On top of a robot's travelling electrical cabinet goes a removable lid, 600 a year. The sheet-metal walls below it measure 290 x 374 mm outside, with 12 mm corner radii. Four posts, 12 mm across flats and tapped M6, stand on a rectangle of 236 x 334 mm about the same centre, with their tops 10 mm above the walls' upper edge. Cables and tubes inside loop up to 38 mm above that edge. The joint must keep out a 1 mm wire, the hall is warm and dusty, and a hand may lean on the lid with 200 N. It should look finished, since it faces the operator.

A moulded ABS shell gives the finished look, the skirt and the screw wells in one piece, and 600 a year can bear one tool. The outer wall is 3 mm thick.

The lid rests on the posts, so a hand's load goes into them and not into the thin cabinet walls. Its skirt laps 6 mm over the walls with 0.7 mm of play at the mouth. The skirt narrows upward, which leaves 0.46 mm at the walls' upper edge and 0.33 mm at the corners. A play of 0.4 mm at the mouth would be too narrow for a 1 mm wire, but it would leave only 0.16 mm at the edge and 0.03 mm at the corners, and a 380 mm moulding varies by more than that, so the lid could jam before it reaches the posts. With the lid pushed to one side the gap at the edge is 0.9 mm, and a lid moulded only 0.4 mm too long opens it to 1.3 mm, which would let the wire in. So a soft self-adhesive foam strip, 8 x 8 mm, is glued round the inside of the skirt, 3 mm above its lower edge, where the walls' upper edge presses 3 mm into it and closes the joint. The lid is 79 mm high, which clears the cables well, and its sides slope in by 29 mm, so it leaves the mould easily. A shallow trough, 6 mm deep, crosses the top; its sloping flanks are 4 mm thick instead of 3 mm.

Each screw sits in a well about 14 mm wide with a 3 mm floor on the post. The well's wall is only 2.2 mm, to limit sink marks. The 8.6 mm hole takes a metal sleeve, so the screw clamps steel and doesn't crush the plastic.

The part in FreeCAD (millimetres):

```python
"""Cabinet lid, about the cabinet's centre. z = 0 is the skirt's lower edge, 6 mm below the walls' upper edge."""

import math

import FreeCAD as App
import Part
from FreeCAD import Vector

CAP_WALL = 3
BLEND = CAP_WALL / 2  # the radius in the mouldings' inside corners; over them it is one wall more
CROSS_X = 118
CABINET_X = 145
CABINET_Y = (4, 378)
CABINET_R = 12
LID_H = 79
LID_INSET = 29
LID_PLAY = 0.7  # at the skirt's mouth; a foam strip 8 x 8, glued inside the skirt from z = 3 up, closes the joint
CABINET_MID = sum(CABINET_Y) / 2


def outline(*corners):
    """A flat outline in the xz plane through corners (x, z) or (x, z, radius)."""
    points = [Vector(corner[0], 0, corner[1]) for corner in corners]
    bends = []
    for i, corner in enumerate(corners):
        p = points[i]
        if len(corner) < 3:
            bends.append((p, None, p))
            continue
        radius = corner[2]
        back = (points[i - 1] - p).normalize()
        ahead = (points[(i + 1) % len(points)] - p).normalize()
        half = back.getAngle(ahead) / 2
        reach = radius / math.tan(half)
        middle = p + (back + ahead).normalize() * (radius / math.sin(half) - radius)
        bends.append((p + back * reach, middle, p + ahead * reach))
    edges = []
    for i, (start, middle, end) in enumerate(bends):
        if middle is not None:
            edges.append(Part.Arc(start, middle, end).toShape())
        edges.append(Part.LineSegment(end, bends[(i + 1) % len(bends)][0]).toShape())
    return Part.Face(Part.Wire(edges))


def rounded_rectangle(width, length, radius, z):
    x, y = width / 2, length / 2
    edges = []
    # counter-clockwise from the right side: each side's ends, then the corner after it
    a, b = x - radius, y - radius
    d = radius * math.sqrt(0.5)
    sides = [
        ((x, -b), (x, b), (a + d, b + d)),
        ((a, y), (-a, y), (-a - d, b + d)),
        ((-x, b), (-x, -b), (-a - d, -b - d)),
        ((-a, -y), (a, -y), (a + d, -b - d)),
    ]
    for i, (start, end, middle) in enumerate(sides):
        following = sides[(i + 1) % 4][0]
        edges.append(Part.LineSegment(Vector(*start, z), Vector(*end, z)).toShape())
        edges.append(Part.Arc(Vector(*end, z), Vector(*middle, z), Vector(*following, z)).toShape())
    return Part.Wire(edges)


PILLARS = [(x, y) for x in (-CROSS_X, CROSS_X) for y in (CABINET_Y[0] + 20, CABINET_Y[1] - 20)]
LID_SEAT = 16
CABINET_L = CABINET_Y[1] - CABINET_Y[0]


def lid_body(inset):
    out = LID_PLAY + CAP_WALL - inset
    width, length, rim = 2 * (CABINET_X + out), CABINET_L + 2 * out, 8
    top = LID_H - inset
    sections = [
        rounded_rectangle(width - 2 * less, length - 2 * less, CABINET_R + out + less / 4, z)
        for z, less in ((0, 0), (rim - inset / 5, 0.3), (top, LID_INSET - inset / 3))
    ]
    body = Part.makeLoft(sections, True, True)
    body = body.makeFillet(12 - inset, [e for e in body.Edges if e.CenterOfMass.z > top - 0.01])

    groove = outline((-84 - inset, top + 1), (-70 - inset, top - 6, 4 + inset), (70 + inset, top - 6, 4 + inset), (84 + inset, top + 1))
    groove.translate(Vector(0, -CABINET_L / 2, 0))
    body = body.cut(groove.extrude(Vector(0, CABINET_L, 0))).removeSplitter()

    # the groove's rim: its two long edges in the top and the curves across its ends
    reach = 82 + inset + 0.01
    edges = [
        e for e in body.Edges
        if all(abs(v.X) < reach for v in e.Vertexes)
        and (abs(e.CenterOfMass.y) > 1 or e.CenterOfMass.z > top - 0.01)
    ]
    return body.makeFillet(BLEND + CAP_WALL - inset, edges)


LID_SEATS = [Vector(x, y - CABINET_MID, LID_SEAT) for x, y in PILLARS]
SCOOP, SCOOP_WALL = (7, 8.5, 0.9), 2.2


def scoop(wall, z):
    """The well for a screw, from z over its seat on the pillar: its inside, or with the wall its outside."""
    floor, top, corner = (radius + wall for radius in SCOOP)
    profile = outline((0, z), (floor, z, corner), (top, z + LID_H), (0, z + LID_H))
    return profile.revolve(Vector(0, 0, 0), Vector(0, 0, 1), 360)


def lid_room():
    well = scoop(SCOOP_WALL, 0)
    room = lid_body(CAP_WALL).cut([well.translated(seat) for seat in LID_SEATS]).removeSplitter()

    # the curves in which the wells leave through the walls
    reach = SCOOP[1] + SCOOP_WALL + 0.3
    edges = [
        e for e in room.Edges
        if not isinstance(e.Curve, (Part.Line, Part.Circle))
        and any(all(math.hypot(v.X - seat.x, v.Y - seat.y) < reach for v in e.Vertexes) for seat in LID_SEATS)
    ]
    return room.makeFillet(BLEND / 2, edges)  # as at the root of a rib


hollow = True

well = scoop(0, CAP_WALL)
lid = lid_body(0).cut([well.translated(seat) for seat in LID_SEATS])
if hollow:
    lid = lid.cut(lid_room())
    lid = lid.cut([Part.makeCylinder(8.6 / 2, CAP_WALL, seat) for seat in LID_SEATS])

result = lid.removeSplitter()
Part.show(result)
```
